The fork frame of a 3 t truck hangs on a round bar that also lets it slide ±60 mm sideways. Design the bar.

Measured from its middle: two lugs of the fork frame, 40 mm thick with inner faces at ±315 mm, grip the bar and move with it. Each lug passes on 30 kN. The bar slides in two greased bronze sleeves held in the carriage. Their bearing lands are 36 mm long, centred at ±236 mm when the frame is centred. The sleeves' outside diameter is 72 mm and their bore is yours to set, as is the lugs'. Leave the sleeves at least 5 mm of wall.

With the frame centred and lowered, other steelwork stands at ±375 mm. The bar must come out endways for service and must not creep in the lugs. Dusty air. 150 a year.

The worst case is full side shift. One lug's centre is then 335 + 60 − 236 = 159 mm outside its sleeve, and 30 kN there bends the bar with 4.8 kN m. At 60 mm diameter that is 225 MPa, comfortable for 42CrMo4. A 50 mm bar would see 390 MPa and slope more in the sleeves, loading their edges. At 60 mm the sleeves keep a wall of about 6 mm. The laden bar still slopes about 0.23 mm over a 36 mm land, so the sleeves are bored 60.3 mm, looser than a normal running fit. The lugs are bored 60.1 mm.

The bar has one diameter from end to end, so it can be ground centreless and drawn out sideways. Hard chrome gives the bronze a smooth, rust-free partner in dust.

Outside each lug, at ±355 mm, a 57 mm groove takes a standard 60 mm circlip, which stops the bar from creeping endways. An M8 set screw in each lug keeps it from turning. The grooves start flush with the lugs' outer faces. If they were only 0.1 mm wider than the 2 mm circlips, there would be almost no end play: on a frame a few tenths too wide, the second circlip wouldn't go in. So they are 2.6 mm wide, which takes a frame up to 1.2 mm too wide. In a frame of the right width, the circlips hold the bar to within 0.6 mm either way. The ends are at ±363 mm, 12 mm clear of the steelwork, and have a 1 mm lead-in for assembly. Only the ends need turning.

CAD program (CadQuery, mm):

```python
"""Guide bar."""

import cadquery as cq

SHIFT = 60
CIRCLIP = {25: (23.9, 1.2, 3), 30: (28.6, 1.5, 3.5), 35: (33, 1.5, 3.9), 45: (42.5, 1.75, 4.7), 60: (57, 2, 5.8)}  # DIN 471: groove, thickness, width
LEAD_IN = 1
CHANNEL_T = 20
ROLLER_GAP = 45
OUTER_X = 375
INNER_X = OUTER_X - CHANNEL_T - ROLLER_GAP
CARRIAGE_X = INNER_X - CHANNEL_T - ROLLER_GAP
GUIDE_D = 60
GUIDE_LUG_X = CARRIAGE_X + 10 + SHIFT
GUIDE_LUG_T = 40
CLIP_PLAY = 0.6  # at each end, for a fork frame up to 1.2 too wide


def turned(points):
    """A solid of revolution about z through (diameter, z)."""
    return cq.Workplane("XZ").polyline([(d / 2, z) for d, z in points]).close().revolve(360, (0, 0), (0, 1))


def clip_end(d, z, end, play=0.1):
    """The last steps of a shaft: a DIN 471 groove from z, wider than its circlip by play, and a lead-in."""
    groove, thick, _ = CIRCLIP[round(d)]
    return [(d, z), (groove, z), (groove, z + thick + play), (d, z + thick + play), (d, end - LEAD_IN), (d - 2 * LEAD_IN, end)]


half = clip_end(GUIDE_D, GUIDE_LUG_X + GUIDE_LUG_T, GUIDE_LUG_X + GUIDE_LUG_T + 8, CLIP_PLAY)

result = turned([(0, -half[-1][1]), *[(d, -z) for d, z in reversed(half)], *half, (0, half[-1][1])])
```
